Behind this cover, on the right side of a plate reader, is the mouth through which users change a slide of optical filters. The hood's side has a crease that rises 4° to the rear; above it the side leans inwards by 13°. Measure u rearwards along the crease from the hood's front edge, and v upwards from the crease.

- The mouth's slot is 58 x 30 mm, centred at u 132.5, v 32. A foam pad 10 mm thick, carried by the cover, must be squeezed to 7 mm against a face 2.2 mm below the hood's surface.
- A safety switch at u 235, v -14 needs its plunger held 4.8 mm above that surface.
- Users remove the cover without tools: M4 threads for thumbscrews lie at u 22, 148 and 322, v -20.
- The hood's side is 399 mm long, of which the first 396 mm are flat, and ends 81 mm below the crease at the front.
- It is wiped with detergent and 70% ethanol.
- 400 a year; no forming tools over 200 mm.

Pad and switch both fix where the cover's inner face must lie: 4.8 mm above the hood. That squeezes the pad to 4.8 + 2.2 = 7 mm and holds the plunger in. With 1.2 mm sheet the cover becomes a pan 6 mm deep.

It is 394 mm long, too large for a forming tool, so it is laser cut from DC01 steel, folded and powder coated. A 13° fold follows the hood's crease. All edges turn in by 90°, which stiffens the pan, and rest on the hood, which keeps its depth even. The flat's 396 mm set the cover's rear end: the rear edge lies 393.8 to 395 mm from the hood's front edge. With the cover 3 mm longer it would lie at 396.8 to 398 mm, wholly past the flat, and miss its seat. The corners stay open by their reliefs and need no welding.

The cover reaches about 64 mm above the crease, 17 mm past the slot's upper edge.

Three 6 mm holes take pressed-in spacers, 6 mm long. They carry the thumbscrews' force straight to the hood's side; without them tightening would dent the pan and change the pad's squeeze.

CAD program (build123d, mm):

```python
"""Side cover. The crease meets the hood's front edge at x 242.5, y 0, z 185; x points out of the hood's side, y rearwards and z up."""

import math
from build123d import *

T, R = 1.2, 1.5  # covers: thickness, inner bend radius
BEND = T + R
RELIEF = 0.5
HALF = 242.5
KINK = 185
LEAN = 13
RAKE = 17.5
SLOPE = 4
COVER_DEEP, COVER_LOW, COVER_UP, COVER_Y, SPACER_D = 6, 112, 62, (1, 395), 6  # the hood's side is flat up to y 396
KNOBS_ALONG = (22, 148, 322)
KNOBS_UNDER = 20
X = Vector(1, 0, 0)
sin, cos, tan = (lambda a, f=f: f(math.radians(a)) for f in (math.sin, math.cos, math.tan))
TOP_FACE = Plane((0, 0, KINK), X, (0, -sin(SLOPE), cos(SLOPE)))
SKIRT_FACE = Plane((HALF, 0, KINK), TOP_FACE.y_dir, X)
KNOBS = [SKIRT_FACE.location * Pos(u, -KNOBS_UNDER, COVER_DEEP) for u in KNOBS_ALONG]


def drill(places, d, depth=10):
    with Locations(*places):
        Hole(d / 2, depth)


def panel(plane, points, t=T):
    """A flat of sheet; the metal lies under its plane."""
    return Solid.extrude(Face(Wire.make_polygon([plane.from_local_coords(p) for p in points])), -t * plane.z_dir)


def oblong(x0, x1, y0, y1):
    return [(x0, y0), (x1, y0), (x1, y1), (x0, y1)]


def fold(plane, a, b, angle=90, t=T, r=R):
    """Adds a bend to the edge a-b of a flat that lies to its left (a positive angle folds under) and gives the next flat's plane, with x from b to a."""
    p, q, up = plane.from_local_coords(a), plane.from_local_coords(b), plane.z_dir
    hinge = Axis(p - up * (t + r), p - q) if angle > 0 else Axis(p + up * r, q - p)
    if (q - p).cross(up).dot(hinge.direction.cross(p - hinge.position)) < 0:
        hinge = Axis(hinge.position, -hinge.direction)
    add(Solid.revolve(Face(Wire.make_polygon([p, q, q - up * t, p - up * t])), abs(angle), hinge))
    turn = lambda v: Vector(Vertex(v).rotate(hinge, abs(angle)))
    return Plane(turn(q), p - q, turn(q + up) - turn(q))


def flange(plane, a, b, leg, angle=90, t=T, r=R, ears=(0, 0)):
    """Adds a bend and its leg, which runs on past b and a by the ears to close a corner; gives the leg's plane and far edge."""
    plane, length = fold(plane, a, b, angle, t, r), math.dist(a, b)
    add(panel(plane, oblong(-ears[0], length + ears[1], 0, leg), t))
    return plane, (length, leg), (0, leg)


def shortened(a, b, by=RELIEF):
    """An edge less the reliefs at its ends."""
    step = (Vector(b) - Vector(a)).normalized() * by
    return tuple(Vector(a) + step)[:2], tuple(Vector(b) - step)[:2]


low, leg, crease = SKIRT_FACE.offset(COVER_DEEP), COVER_DEEP - BEND, (COVER_DEEP - BEND) * tan(LEAN / 2)
ends = COVER_Y[0] + BEND, COVER_Y[1] - BEND
a, b = (tuple(low.to_local_coords(Vector(HALF, y, COVER_LOW + BEND)))[:2] for y in ends)
d, c = ((y / cos(SLOPE), crease) for y in ends)
e, f = (0, 0), (c[0] - d[0], 0)
g, h = ((u + COVER_UP * cos(LEAN) * tan(lean), COVER_UP) for u, lean in ((f[0], SLOPE), (0, SLOPE + RAKE)))
with BuildPart() as cover:
    add(panel(low, [a, b, c, d]))
    upper = fold(low, c, d, LEAN)
    add(panel(upper, [e, f, g, h]))
    for face, edge in ((low, (a, b)), (upper, (g, h))):
        flange(face, *edge, leg, ears=(R - 0.4, R - 0.4))
    for face, edge in ((low, (b, c)), (low, (d, a)), (upper, (f, g)), (upper, (h, e))):
        flange(face, *shortened(*edge), leg)
    drill(KNOBS, SPACER_D, 2)

result = cover.part
```
